- Lets a plastic cover of about 3 kg hang on the truck while its screws are out, so that one person can take it off.
- Datum: the front face of a fixed sheet guard, at its straight top edge. The guard is 3 mm thick.
- The cover's inner face stands 12.3 mm ahead of that at the same height, and leans 1.5° towards the guard as it rises.
- No fixing may show on the cover's outside. Its ABS wall is about 3 mm thick.
- To free the cover, it is lifted 12 mm and drawn forward.
- Two a cover, 400 a year.

Nothing may show outside, so the hook is bonded to the cover's inner face. That asks for area: a pad 40 wide and 50 high, of which 46 is flat above the bend, gives 1840 mm² for a share of some 15 N. The glue is hardly loaded.

From the pad a shelf runs back over the guard's edge and rests on it, and a lip turns down behind. The lip starts 2 mm behind the guard, so it finds its way without looking. It is 10 mm deep, which the 12 mm lift clears.

I fold the piece from 2 mm S235 strip, laser-cut, with two bends of 2 mm inside radius. The first isn't square: it follows the cover's 1.5° lean, otherwise the pad would touch only along one edge. Tumbling takes the burrs off a piece that hands reach past, and zinc protects it.

The part in CadQuery (millimetres):

```python
"""Housing hook. Bonded inside the front of the housing (the cover); its lip drops behind the shroud (the guard).

Drawn from the side: X runs back, Y up, Z across the width. The guard's front face lies at x = -444, its top edge at y = 322.
"""

import math
import cadquery as cq


def tan(angle):
    return math.tan(math.radians(angle))


DECK_TOP = 172
SHROUD_LINE = [(298, -111), (298, -334, 6), (188, -444, 6)]
SHROUD_T = 3
GUARD_H = 150
HOUSING_Z = 220
HOUSING_FRONT = -462
HOUSING_WALL = 3  # formed from 5 mm sheet, which thins unevenly to about this
FRONT_LEAN = 1.5
HOOK_W = 40
HOOK_T = 2
HOOK_PAD = 50
HOOK_LIP = 10


def front_y(z):
    return HOUSING_FRONT + (z - HOUSING_Z) * tan(FRONT_LEAN)


GUARD_TOP = DECK_TOP + GUARD_H

back, top = SHROUD_LINE[-1][1] + SHROUD_T + 2, GUARD_TOP + HOOK_PAD
wall = [front_y(z) + HOUSING_WALL for z in (top, GUARD_TOP)]
lean = math.radians(FRONT_LEAN)

# the bends: (x, y, radius), 2 mm inside and a sheet thickness more outside
pad_outside = (wall[1], GUARD_TOP, 2 * HOOK_T)
pad_inside = (wall[1] + HOOK_T * (math.tan(lean) + 1 / math.cos(lean)), GUARD_TOP + HOOK_T, HOOK_T)
lip_inside = (back, GUARD_TOP, HOOK_T)
lip_outside = (back + HOOK_T, GUARD_TOP + HOOK_T, 2 * HOOK_T)

result = (
    cq.Workplane("XY")
    .polyline([
        (wall[0], top),
        pad_outside[:2],
        lip_inside[:2],
        (back, GUARD_TOP - HOOK_LIP),
        (back + HOOK_T, GUARD_TOP - HOOK_LIP),
        lip_outside[:2],
        pad_inside[:2],
        (wall[0] + HOOK_T * math.cos(lean), top - HOOK_T * math.sin(lean)),
    ])
    .close()
    .extrude(HOOK_W)
)
for x, y, radius in (pad_outside, pad_inside, lip_inside, lip_outside):
    corner = cq.selectors.NearestToPointSelector((x, y, HOOK_W / 2))
    result = result.edges("|Z").edges(corner).fillet(radius)
```
